The opening windows of a children's playhouse need panes. Each pane sits in a pine frame whose clear opening is 180.5 mm wide and 137.5 mm high. All four sides have a groove, 3.5 mm wide and 6 mm deep, and the frame is built up around the pane, so nothing has to be sprung in.

The pane carries no part of the structure, but children will lean hands on it, slam the window and hit it with balls. It must stay clear through years of sun and rain, and it mustn't break into glass splinters. A playhouse has eight of them, which makes 24,000 a year.

Glass is out with children about. Clear acrylic keeps its clarity in sunlight and is easily cut from sheet, so I use it 3 mm thick. In the 3.5 mm groove that leaves 0.5 mm, enough for the tolerance of extruded sheet and for the wood to move.

The pane is 191.5 x 148.5 mm. It reaches 5.5 mm into the groove on every side and stops 0.5 mm short of the bottom. Over 40 degrees of warming the long side grows about 0.5 mm, and there is 1 mm in all, so the pane never pushes the frame apart.

It is a plain rectangle, laser cut, with no holes from which a crack could start. Acrylic is more brittle than polycarbonate, so a ball at close range is to be tested.

The model, in CadQuery:

```python
"""Sash pane."""

import cadquery as cq

WINDOW_W = 565
WINDOW_H = 448
TRIM_W = 50
SASH_W, SASH_BAR_W, SASH_GAP, HINGE_GAP, MEETING_GAP = 24, 22, 1.5, 3, 2
PANE_T = 3
PANE_LAP = 5.5
SASH_H, SASH_EDGE = WINDOW_H - 2 * TRIM_W - 2 * SASH_GAP, WINDOW_W / 2 - TRIM_W - HINGE_GAP
SASH_L = SASH_EDGE - MEETING_GAP / 2 - 2 * SASH_W
SASH_LIGHT = (SASH_H - 2 * SASH_W - SASH_BAR_W) / 2
width = SASH_L
height = SASH_LIGHT

result = cq.Workplane("XY").box(width + 2 * PANE_LAP, height + 2 * PANE_LAP, PANE_T)
```
